Hoses join a furnace's water jackets and pipes at six places. One weld-on end is wanted for all of them.

What it is welded into:
- two ports in thick steel, 16 mm wide, where it goes in 6.35 mm deep;
- two 16 mm holes in a tube wall of 2.6 mm;
- two pipe ends of 16.1 mm bore, where it goes in 6 mm.

What it must do:
- Take a rubber hose of 13 mm bore and 21 mm outside, with a worm-drive clip 9 mm wide.
- Carry water at 2 bar and 5 L/min; one of the six carries damp gas with ammonia instead.
- Leave at least 7 mm between the welded surface and the hose, for the weld bead.

150 a year.

One of the six meets ammonia, so all are of stainless 304, turned from bar in a single version.

A 16 mm shank suits the ports, the tube holes and the pipe bores alike. It is 14 mm long. In the deepest seat 7.6 mm of it still stands out, so the weld bead stays clear of the hose.

The hose end is 26 mm long, so a 9 mm clip sits wholly on it. Three barbs rise to 13.8 mm in a 13 mm hose, and the tip is eased to 12.6 mm to start it. The bore is 11 mm, which leaves a 1 mm wall under the barbs. At 5 L/min the water runs at 0.9 m/s, so the loss is small.

The part in CadQuery (millimetres):

```python
"""Large tail."""

import cadquery as cq

THICK_HOSE = (21, 13)
LARGE_TAIL = (16, 14, 26)
TAIL_WALL, BARB_H, BARB_LAND = 1, 0.4, 1.3


def barbs(bore, start, length):
    """Outline of a hose tail, from its root to its tip."""
    r = bore / 2
    crests = [start + k * length / 4 for k in (1, 2, 3)]
    teeth = [at for z in crests for at in ((r, z - BARB_LAND), (r, z), (r + BARB_H, z))]
    return [(r, start), *teeth[1:], (r - 0.2, start + length)]


size = LARGE_TAIL
hose = THICK_HOSE

shank, length, tail = size
passage = hose[1] / 2 - TAIL_WALL

result = (
    cq.Workplane("XZ")
    .polyline([
        (passage, 0),
        (shank / 2, 0),
        (shank / 2, length),
        *barbs(hose[1], length, tail),
        (passage, length + tail),
    ])
    .close()
    .revolve(360, (0, 0, 0), (0, 1, 0))
)
```
